Under the rear deck of a quadcopter, this housing holds a 9 g servo and one side of a folding landing leg. Heights are from the lower deck's underside, x and y from the frame's centre. It fits between decks at heights 2 and 20, over 5 mm columns at (±14.8, 69.3) and (±20.6, 106.8). The leg turns about x at y = 90, height 11; its +x cheek is 2.7 thick with a 7 mm bore and its outer face at x = 18.4. A separate wall, up to height 18.8, carries the -x cheek. The servo's output shares the leg's axis and points to +x. Its case is 12.2 high, and its ears end at x = 3, with holes at y = 70.8 and 98.6 for 2 x 7 mm tapping screws driven from -x. The horn's screw must be reachable from outside. Propellers of 50.8 radius turn at (±72.5, 79.4). Landing puts 10 N on the pivot; 150 are needed yearly.

The leg and servo go in from below and from the open -x side, so I make a roof with one wall and leave the rest open. It is printed in PETG, roof down, at 150 a year not worth a mould.

The roof is 1.2 thick and has bores of 5.5 for all four columns, with a lead-in at the top. The wall starts 0.2 outside the leg's cheek, and its outer face is cut to a 52.8 radius, 2 mm clear of the blades. That leaves 1.1 mm at its thinnest and about 2.2 at the pivot.

The trunnion is 6.5 across, a loose fit in the 7 mm bore, and the print layers run along it. A 4 mm hole through it lets a driver reach the horn's screw. At 10 N, 1.5 mm from the wall, its bending stress is under 1 MPa.

Two posts, 5 deep, take 4.5 mm of each ear screw. Buttresses stiffen them near the roof, and a rib bears on the servo's case.

The model, in OpenSCAD:

```openscad
// Gear housing. About the aircraft's centre: roof, +x wall and the servo's posts; open below.

$fn = 96;
eps = 0.01;

PLATE = 2;
GAP = 18;
DECK = PLATE + GAP;  // underside of the top plate
TOP = DECK + PLATE;
MID = TOP / 2;
BACK_COLUMN = [14.8, 69.3];
TAIL_COLUMN = [20.6, 106.8];
SLEEVE_BORE = 5.5;  // printed sleeves over the columns
SLEEVE_R = 4;
LEAD_IN = 0.4;
MOTOR_X = 72.5;
MOTOR_Y = 79.4;
PROP_R = 50.8;
PROP_ROOM = PROP_R + 2;
EYE_H = 3.5;
LEG_Y = 90;
CHEEK_OUT = 18.4;
CHEEK_T = 2.7;
CHEEK_PLAY = 0.2;
HUB_R = 6;
PIVOT_D = 7;  // a trunnion on each wall of the housing
PIVOT_PLAY = 0.5;
PIVOT_CHAMFER = 0.3;
SERVO_X = 0.5;  // plane of the servo's ears
SERVO_W = 12.2;
SERVO_UP = 6.8;
SERVO_BOSS_H = 4;
SERVO_EAR_T = 2.5;
SERVO_HOLES = [-19.2, 8.6];
SPLINE_H = 3;
HORN_TOP = SERVO_UP + SERVO_BOSS_H + SPLINE_H + 1.2;
WALL_X = CHEEK_OUT + CHEEK_PLAY;  // inner faces of the housing
ROOF_T = 1.2;
HOUSING_FRONT = 78;
HOUSING_END = 112.4;
PILOT = 1.6;
POST_L = 5;
POST_W = 4.4;
HORN_WAY = 4;

module pair() {
    children();
    mirror([1, 0, 0]) children();
}

function both_sides(half) =
    concat(half, [for (i = [len(half) - 1 : -1 : 0]) [-half[i][0], half[i][1], half[i][2]]]);

function unit(v) = v / norm(v);

// Points of the arc that rounds corner b, between a and c, of a convex counterclockwise outline
function rounded(a, b, c, r, steps = 24) =
    r == 0 ? [b] :
    let (
        u = unit(a - b),
        v = unit(c - b),
        half = acos(u * v) / 2,
        centre = b + unit(u + v) * r / sin(half),
        start = atan2(-u[1], -u[0]) - 90,
        turn = 180 - 2 * half
    )
    [for (i = [0 : steps]) centre + r * [cos(start + turn * i / steps), sin(start + turn * i / steps)]];

// A face through [x, y, corner radius].
module outline(corners) {
    n = len(corners);
    p = [for (c = corners) [c[0], c[1]]];
    polygon([for (i = [0 : n - 1])
        each rounded(p[(i + n - 1) % n], p[i], p[(i + 1) % n], corners[i][2])]);
}

module prop_room() {
    translate([MOTOR_X, MOTOR_Y]) circle(PROP_ROOM, $fn = 360);
}

// Bore that slides over a column, with a lead-in at the upper end.
module sleeve_bore(place) {
    translate([place[0], place[1], PLATE - eps])
        cylinder(r = SLEEVE_BORE / 2, h = GAP + 2 * eps);
    translate([place[0], place[1], DECK - LEAD_IN])
        cylinder(r1 = SLEEVE_BORE / 2, r2 = SLEEVE_BORE / 2 + LEAD_IN + eps, h = LEAD_IN + eps);
}

module trunnion() {
    r = (PIVOT_D - PIVOT_PLAY) / 2;
    translate([WALL_X - CHEEK_T, LEG_Y, MID]) rotate([0, 90, 0]) hull() {
        cylinder(r = r - PIVOT_CHAMFER, h = CHEEK_T);
        translate([0, 0, PIVOT_CHAMFER]) cylinder(r = r, h = CHEEK_T - PIVOT_CHAMFER + eps);
    }
}

// The +x wall under the roof: it follows the propeller, and carries a trunnion for the leg and the sleeve for the tail column.
module housing_wall() {
    translate([0, 0, PLATE]) linear_extrude(GAP) difference() {
        union() {
            translate([WALL_X, HOUSING_FRONT])
                square([TAIL_COLUMN[0] + SLEEVE_R - WALL_X, TAIL_COLUMN[1] - HOUSING_FRONT]);
            translate(TAIL_COLUMN) circle(SLEEVE_R);
        }
        prop_room();
    }
    trunnion();
    translate([BACK_COLUMN[0], BACK_COLUMN[1], DECK - ROOF_T - EYE_H])
        cylinder(r = SLEEVE_R, h = EYE_H + ROOF_T);
}

module roof() {
    half = [
        [BACK_COLUMN[0] + 3, BACK_COLUMN[1] - 1.5, 1],
        [TAIL_COLUMN[0] + SLEEVE_R, HOUSING_FRONT, 0],
        [TAIL_COLUMN[0] + SLEEVE_R, TAIL_COLUMN[1], 0],
        [TAIL_COLUMN[0] - 2, HOUSING_END, 3]
    ];
    translate([0, 0, DECK - ROOF_T]) linear_extrude(ROOF_T) difference() {
        union() {
            outline(both_sides(half));
            pair() {
                translate(BACK_COLUMN) circle(SLEEVE_R);
                translate(TAIL_COLUMN) circle(SLEEVE_R);
            }
        }
        pair() prop_room();
    }
}

// A box that hangs from the top of the roof, from x and centred on y
module hanging(x, y, size) {
    translate([x, y - size[1] / 2, DECK - size[2]]) cube(size);
}

difference() {
    union() {
        roof();
        housing_wall();
        // Posts for the servo's ears, and a rib that its case bears on
        for (y = SERVO_HOLES) {
            hanging(SERVO_X + SERVO_EAR_T, LEG_Y + y, [POST_L, POST_W, DECK - MID + 3.5]);
            hanging(SERVO_X + SERVO_EAR_T, LEG_Y + y, [POST_L + 3, POST_W, DECK - MID - HUB_R]);  // buttress, above the stowed leg
        }
        hanging(SERVO_X - 3 / 2, LEG_Y - 2, [3, 12, DECK - MID - SERVO_W / 2]);
    }
    pair() {
        sleeve_bore(BACK_COLUMN);
        sleeve_bore(TAIL_COLUMN);
    }
    for (y = SERVO_HOLES)
        translate([SERVO_X + SERVO_EAR_T - eps, LEG_Y + y, MID]) rotate([0, 90, 0])
            cylinder(d = PILOT, h = POST_L + 2 * eps);
    translate([SERVO_X + HORN_TOP, LEG_Y, MID]) rotate([0, 90, 0])
        cylinder(d = HORN_WAY, h = 10);
}
```
